Design the metal guide in which a motor's carbon brush slides, and through which it gets its current: 8.51 A steady, 42 A for a second.

All distances are radial, from the motor's axis. The commutator's surface is at 14 mm; keep at least 1 mm off it. The carbon is 7 × 11 mm in section and 13 long, and is pushed in from outside. A spring contact plate, 14.4 mm across, is clamped on the guide's outer end at 34.8 mm, and its ears wipe the 11 mm-apart walls inside. From 21 mm outward, plastic is moulded round the guide; the cap that clamps the plate screws into this plastic. Below that, a spring clip for a 15 mm tube, 4 mm wide, brings the lead and must not slip off toward the commutator. The finished unit enters through an 18 mm hole.

Carbon dust and warmth are normal here. Quantity: 1,000 a year.

It has to conduct, slide and take a clip, so I make it of brass C360, turned outside and broached inside.

The clip fixes the outside at 15 mm. The hole is 7.1 × 11.1 mm, 0.1 mm over the carbon each way. Its diagonal is 13.2 mm, which leaves 0.9 mm of brass at the corners.

The guide is 19.2 mm long, from 15.6 mm off the axis to the contact plate. That keeps 1.6 mm between its nose and the commutator, and a new carbon is guided over about 11 mm.

At the nose, a lip 16 mm across and 0.8 thick stops the clip from sliding off. It leaves 4.6 mm of bare tube for the 4 mm clip, and still passes the 18 mm hole. The outer mouth has a 0.4 mm chamfer on all four sides, so a new carbon finds its way in without chipping.

Tightening the cap pushes and twists the guide toward the commutator, 1.6 mm away. On a smooth outside only the plastic's shrinkage would resist, so the guide has two notches that the plastic fills, 6 mm wide and 1 mm deep, from 25 to 31 mm off the axis. Their ends take the push, and their flat floors the twist. Tightened to 0.5 N m, the cap pushes with some 200 N; on the 10 mm² of the two ends that is 20 N/mm², which the plastic bears easily. The notches lie beside the hole's long sides, where they leave almost 3 mm of brass; a knurl 0.3 mm deep would hold too, but would leave only 0.6 mm at the corners. A 6 mm cutter mills each notch in one pass, before the hole is broached square to them.

CAD program (build123d, mm):

```python
"""Brush guide. z runs outward from its nose, which lies 15.6 mm off the motor's axis."""

import math
from types import SimpleNamespace
from build123d import *

EDGE = 0.3  # broken edge
SHEET = 0.5
CUFF_OVER = 0.5
MOTOR = SimpleNamespace(
    d=54.8, bore=16, sheets=104, z=32.5, tooth=3.6, root=15.5, top=25.7, mouth=2.2, corner=0.8, liner=0.35, fill=24.9, wedge=0.6,
    star=1.5, collar=14.5, collar_bore=19.2, wall=1.3, head=12.5, spare=1.5,
    hub_bore=14, bush=1.5, foot=10.2, neck=12, face=14, foot_w=2.6, neck_w=1.6, flare=0.5, gap=0.7, bar=19, rim=0.5, notch=(2, 1, 3))
TACH = SimpleNamespace(
    d=30, bore=10, sheets=28, z=146.5, tooth=1.5, root=7.6, top=13.7, mouth=1.2, corner=0.6, liner=0.3, fill=13.1, wedge=0.4,
    star=1, collar=5.5, collar_bore=10, wall=1, head=3.5, spare=0,
    hub_bore=10, bush=0, foot=6.8, neck=8.3, face=9.5, foot_w=1.5, neck_w=1, flare=0.3, gap=0.5, bar=12, rim=0.5, notch=(1.5, 0.5, 2.5))
for a in (MOTOR, TACH):
    a.stack = a.sheets * SHEET
    a.middle = a.z + a.stack / 2
    a.cuff = a.star + CUFF_OVER
    a.inner_r = a.wall / 2
    a.outer_r = a.inner_r + a.wall
    a.hub_z = a.z + a.stack + a.collar + a.spare
    a.hub = a.bar + 2 * a.rim
BRUSH = SimpleNamespace(
    z=12.5, spot=22.5, seat=34.6, head=19.5, mouth=41.2, cap=16, top=41.5, dish=12, slot=1.5,
    thick=7, wide=11, long=13, wire=0.45, free=24, pigtail=1.6, ear=0.3, ear_l=5.5, face=MOTOR.face,
    guide=15, nose=15.6, foot=21, bore=18, clip=0.6, lead=1.8, crimp=3.2, crimp_at=(6, 9.5))
TACH_BRUSH = SimpleNamespace(
    z=40.5, spot=14.5, seat=26.2, head=14, mouth=30, cap=10, top=32.5, dish=7, slot=1.5,
    thick=4, wide=5, long=9, wire=0.22, free=18, pigtail=0.9, ear=0.15, ear_l=4.5, face=TACH.face,
    guide=9, nose=11, foot=14, bore=12.5, clip=0.4, lead=0.9, crimp=1.7, crimp_at=(3.6, 5.6))
PLATE_T = 0.3
PLATE_DEPTH = 6.1
BRUSH_PLAY = 0.1
WAY_CHAMFER = 0.4
TAP_CLEAR = 0.5
GUIDE_LIP = 1
GUIDE_LIP_T = 0.8
NOTCH_W = 6  # the plastic fills a notch on each side, which locks the guide against the cap's push and twist
NOTCH_DEPTH = 1
KEY_SEAT_D = 2.5
for b in (BRUSH, TACH_BRUSH):
    b.plate = b.mouth - PLATE_DEPTH
    b.fitted = b.plate - math.sqrt(b.face**2 - b.thick**2 / 4)
    b.spring = b.fitted - b.long - PLATE_T
    b.guide_l = b.plate - PLATE_T - b.nose
    b.thread = PLATE_DEPTH + PLATE_T - TAP_CLEAR
    b.key = (b.head - KEY_SEAT_D) / 2
    b.clip_at = (b.nose + GUIDE_LIP_T + b.foot) / 2
    b.clip_w = b.foot - b.nose - GUIDE_LIP_T - 2 * EDGE
    b.crimp_y = (b.guide + b.clip - b.crimp) / 2
UP = (Align.CENTER, Align.CENTER, Align.MIN)


def chamfered(corners):
    """The (diameter, z) points of a closed outline, with its chamfers cut."""
    points = []
    for k, (d, z, *size) in enumerate(corners):
        if not size:
            points.append((d, z))
            continue
        for other in (corners[k - 1], corners[(k + 1) % len(corners)]):
            share = size[0] / math.hypot((other[0] - d) / 2, other[1] - z)
            points.append((d + (other[0] - d) * share, z + (other[1] - z) * share))
    return points


def half_section(corners):
    with BuildSketch(Plane.XZ, mode=Mode.PRIVATE) as section:
        with BuildLine():
            Polyline([(d / 2, z) for d, z in chamfered(corners)], close=True)
        make_face()
    return section.sketch


def guide_outline(b):
    """The lip at its nose keeps the lead's clip on."""
    lip = b.guide + GUIDE_LIP
    return [(0, 0), (lip, 0, EDGE), (lip, GUIDE_LIP_T), (b.guide, GUIDE_LIP_T), (b.guide, b.guide_l), (0, b.guide_l)]


b = BRUSH

thick, wide = b.thick + BRUSH_PLAY, b.wide + BRUSH_PLAY
with BuildPart() as guide:
    revolve(half_section(guide_outline(b)), Axis.Z)
    Box(thick, wide, b.guide_l, align=UP, mode=Mode.SUBTRACT)
    with Locations(*[(side * b.guide / 2, 0, (b.foot + b.plate) / 2 - b.nose) for side in (-1, 1)]):
        Box(2 * NOTCH_DEPTH, b.guide, NOTCH_W, mode=Mode.SUBTRACT)  # beside the hole's long sides, where the brass is thick
    for depth in (WAY_CHAMFER, 0):
        grown = WAY_CHAMFER - depth
        with BuildSketch(Plane.XY.offset(b.guide_l - depth)):
            RectangleRounded(thick + 2 * grown, wide + 2 * grown, EDGE + grown)
    loft(mode=Mode.SUBTRACT)  # lead-in for the carbon

result = guide.part
```
